- Carries one tilting rotor of a quadrotor, and a guard post and leg at its end.
- Distances are from the aircraft's centre. All clamps fit a 20 mm square section.
- Root clamp: 54 to 77 mm, with 4.7 mm locating pegs at 63, above and below.
- Rotor unit: clamped from 137.5 to 168 mm, with a peg at 153 from below. Its housing rests on the top as far as 176 mm.
- Post and leg: clamped from 328 to 354 mm, with a peg at 341 from below.
- Three motor leads, each 2.3 mm across, run along the arm protected from the blades. They must come out on the left side between the rotor unit and 230 mm.
- Thrust: 24 N at 200 mm out, in any direction square to the arm, acting up to 40 mm above it.
- Eight a year.

The leads need a protected way, so the arm is a tube: 20 mm square with 1 mm walls, 300 mm long, from the root clamp's inner end to the last clamp's outer end.

Thrust bends it most where it leaves the root clamp: 24 N × 123 mm / 458 mm³ = 6.4 MPa with the rotor upright. Tilted 45°, it loads the section across its corners, with 1.41 times as much: 9.1 MPa. Level thrust also twists the tube: 24 N × 40 mm / (2 × 361 mm² × 1 mm) = 1.3 MPa of shear. Phenolic laminate carries that easily, at 31 g an arm. It bends about 0.5 mm at the rotor, so vibration has to be checked on the finished aircraft.

The leads leave by a slot 52 × 8 mm in the left wall, centred at 200 mm. There it lies wholly beyond the rotor's clamp, so the thrust doesn't pass through the weakened part. It is also at mid-height, where vertical bending stresses the wall least.

Three 5 mm holes go through the top and bottom walls for the pegs. The tube is sawn to length, slotted on the mill and drilled in a jig.

The part in CadQuery (millimetres):

```python
"""Arm."""

import cadquery as cq

TUBE, TUBE_WALL = 20, 1
PEG_HOLE = 5
ARM_X0, ARM_LENGTH, ARM_SLOT_X, ARM_SLOT = 54, 300, 200, (52, 8, 1)
ROOT_BOLT_X = (57, 69)
HOUSING_BOLT_X = (143, 163)
POST_X = 341
EYE_X = sum(HOUSING_BOLT_X) / 2
ARM_PEGS = (sum(ROOT_BOLT_X) / 2, EYE_X, POST_X)
x0 = ARM_X0
length = ARM_LENGTH
pegs = ARM_PEGS
slot = (ARM_SLOT_X, *ARM_SLOT)

tube = (
    cq.Workplane("YZ", origin=(x0, 0, 0))
    .rect(TUBE, TUBE)
    .rect(TUBE - 2 * TUBE_WALL, TUBE - 2 * TUBE_WALL)
    .extrude(length)
    .copyWorkplane(cq.Workplane("XY", origin=(0, 0, TUBE / 2)))
    .pushPoints([(x, 0) for x in pegs])
    .hole(PEG_HOLE)
)

result = tube.cut(
    cq.Workplane("XZ")
    .center(slot[0], 0)
    .slot2D(*slot[1:3])
    .extrude(-slot[3] * TUBE)
)
```
